This is the charging face at the back of a reception robot: it meets the dock many times a day, and staff use it too. 500 a year.

Datum: the outer face of a 4 mm steel plate, y up from the panel's centre. The plate has four 4.5 mm holes on 84 x 56 mm and an open middle for leads. The panel looks out through a cover opening of 105.5 x 81.5 mm with 8.5 mm corners. Its face must stand 28 mm out from the plate.

It carries two brass strips, 64 x 8 x 4 mm, at y = 28 and 12, each with M3 threads in the middle and 24 mm either side; the middle one clamps a charging lead over a 5.5 mm brass spacer. It also carries a snap-in main switch (30 x 22 mm hole, rocker 6 mm high) and a charge socket with an M8 x 1 thread. Neither may touch the dock. A bad approach pushes with up to 130 N.

One piece has to insulate two live strips, hold a switch and a socket, and look finished. A moulded ABS cup does all of it, in black so that it needs no paint. Plain ABS burns on once a loose terminal lights it, and the robot charges unwatched at 4 A, so the panel is moulded in a flame-retardant grade, UL 94 V-0 at 2.5 mm, which goes out within 10 s once the flame is gone.

The cup is 104 x 80 mm at the plate, which leaves at least 0.75 mm round it in the opening, and 28 mm deep. Walls are 2.5 mm with 1 degree of draft. Switch and socket lie in a well 8 mm deep, so the 6 mm rocker stays 2 mm behind the face.

Each strip is held by screws through two 3.4 mm holes. Between them a 6.5 mm hole lets the brass spacer through, so the lead is clamped metal on metal; plastic in that joint would creep and the terminal would loosen.

Four 8.5 mm bosses run from the plate to the face and take tapping screws from behind. They are cored to 2.5 mm from the face, but the ring round each core is 3.2 mm thick there against the face's 2.5 mm, so it can sink and show. The face therefore gets a fine spark-eroded texture in the mould, on which such a ring hardly shows. Even if one boss took the whole 130 N push, it would see 3.2 MPa where it bears round the plate's hole, and ABS takes some 40. How far the face bends between them, and whether it cracks, is to be tested on panels of the flame-retardant grade, as that is less tough than plain ABS.

CAD program (FreeCAD, mm):

```python
"""Dock panel, moulded in black flame-retardant ABS, UL 94 V-0 at 2.5 mm, with a fine spark-eroded texture on its face."""

import math
import FreeCAD as App
import Part
from FreeCAD import Vector

thin_wall = 2.5
draft = 1
thin_corner_r = thin_wall / 2
large_boss = 8.5
large_pilot = 3.3
clear = {2.5: 2.9, 3: 3.4, 4: 4.5, 5: 5.5, 6: 6.6, 8: 9}
dock_w = 104
dock_h = 80
dock_depth = 28
dock_bosses = (84, 56)
contact_size = (64, 8)
contact_y = (28, 12)
terminal_d = 5.5
well_size, well_y, well_depth = (64, 30), -15, 8  # the switch and the socket lie sunk behind the contacts
switch_spot, switch_hole, jack_spot = (-13, well_y), (30, 22), (20, well_y)
SIDES = (1, -1)


def tan(degrees):
    return math.tan(math.radians(degrees))


def grid(x, y):
    """The corners of a rectangle about the origin."""
    return [Vector(i * x / 2, j * y / 2, 0) for i in SIDES for j in SIDES]


def pair(x):
    return [Vector(i * x / 2, 0, 0) for i in SIDES]


def each(places, spots):
    return [place + spot for place in places for spot in spots]


def bore(places, d, depth, start=0):
    """Plain holes along each place's z axis."""
    return [Part.makeCylinder(d / 2, depth, p + Vector(0, 0, start)) for p in places]


def taper(places, d, depth):
    """Drafted pins that widen along each place's z axis."""
    return [Part.makeCone(d / 2, d / 2 + depth * tan(draft), depth, p) for p in places]


def pilots(places, d, depth):
    """Cored holes for tapping screws, with half a degree of draft."""
    return [Part.makeCone(d / 2 + 0.05, d / 2 + 0.05 - depth * tan(0.55), depth, p) for p in places]


def rounded_wire(w, h, r, centre):
    """A level rectangle with rounded corners."""
    x, y = w / 2 - r, h / 2 - r
    corners = [(x, y), (-x, y), (-x, -y), (x, -y)]
    arcs = [
        Part.makeCircle(r, centre + Vector(cx, cy, 0), Vector(0, 0, 1), 90 * i, 90 * (i + 1))
        for i, (cx, cy) in enumerate(corners)
    ]
    edges = []
    for i, arc in enumerate(arcs):
        following = arcs[(i + 1) % 4]
        start = arc.valueAt(arc.LastParameter)
        end = following.valueAt(following.FirstParameter)
        edges += [arc, Part.makeLine(start, end)]
    return Part.Wire(edges)


def drafted_block(w, h, r, centre, depth, angle):
    """A rounded block that narrows upwards by the draft angle."""
    d = depth * tan(angle)
    return Part.makeLoft(
        [
            rounded_wire(w, h, r, centre),
            rounded_wire(w - 2 * d, h - 2 * d, r - d, centre + Vector(0, 0, depth)),
        ],
        True,
        True,
    )


def edges_at(shape, z):
    """The edges that lie level at a height."""
    return [e for e in shape.Edges if all(abs(v.Z - z) < 1e-4 for v in e.Vertexes)
            and abs(e.CenterOfMass.z - z) < 1e-4]


contacts = [Vector(0, y, dock_depth) for y in contact_y]
contact_spots = pair(contact_size[0] - 16)


def dock_cup(inset):
    top_z = dock_depth - inset
    floor_z = top_z - well_depth
    cup = drafted_block(dock_w - 2 * inset, dock_h - 2 * inset, 8 - inset, Vector(0, 0, 0), top_z, draft)
    cup = cup.makeFillet(4 - inset, edges_at(cup, top_z))
    well_w, well_h = well_size[0] + 2 * inset, well_size[1] + 2 * inset
    cup = cup.cut(drafted_block(well_w, well_h, 3 + inset, Vector(0, well_y, floor_z), well_depth + 1, -draft))
    cup = cup.Solids[0]
    cup = cup.makeFillet(thin_corner_r + inset, edges_at(cup, floor_z))
    # the rim of the well, without the outer edge of the top face
    rim = [
        e for e in edges_at(cup, top_z)
        if abs(e.CenterOfMass.x) < well_w / 2 + 1 and abs(e.CenterOfMass.y - well_y) < well_h / 2 + 1
    ]
    return cup.makeFillet(thin_corner_r + thin_wall - inset, rim)


panel = dock_cup(0).cut(dock_cup(thin_wall))
panel = panel.fuse(taper(grid(*dock_bosses), large_boss, dock_depth - 1)).removeSplitter()

holes = pilots(grid(*dock_bosses), large_pilot, dock_depth - thin_wall)
holes += bore(each(contacts, contact_spots), clear[3], 5, start=-4)
holes += bore(contacts, terminal_d + 1, 5, start=-4)
holes += bore([Vector(*jack_spot, 0)], 8.2, dock_depth)
holes.append(Part.makeBox(
    *switch_hole, dock_depth,
    Vector(switch_spot[0] - switch_hole[0] / 2, switch_spot[1] - switch_hole[1] / 2, 0),
))

result = panel.cut(holes).removeSplitter()
Part.show(result)
```
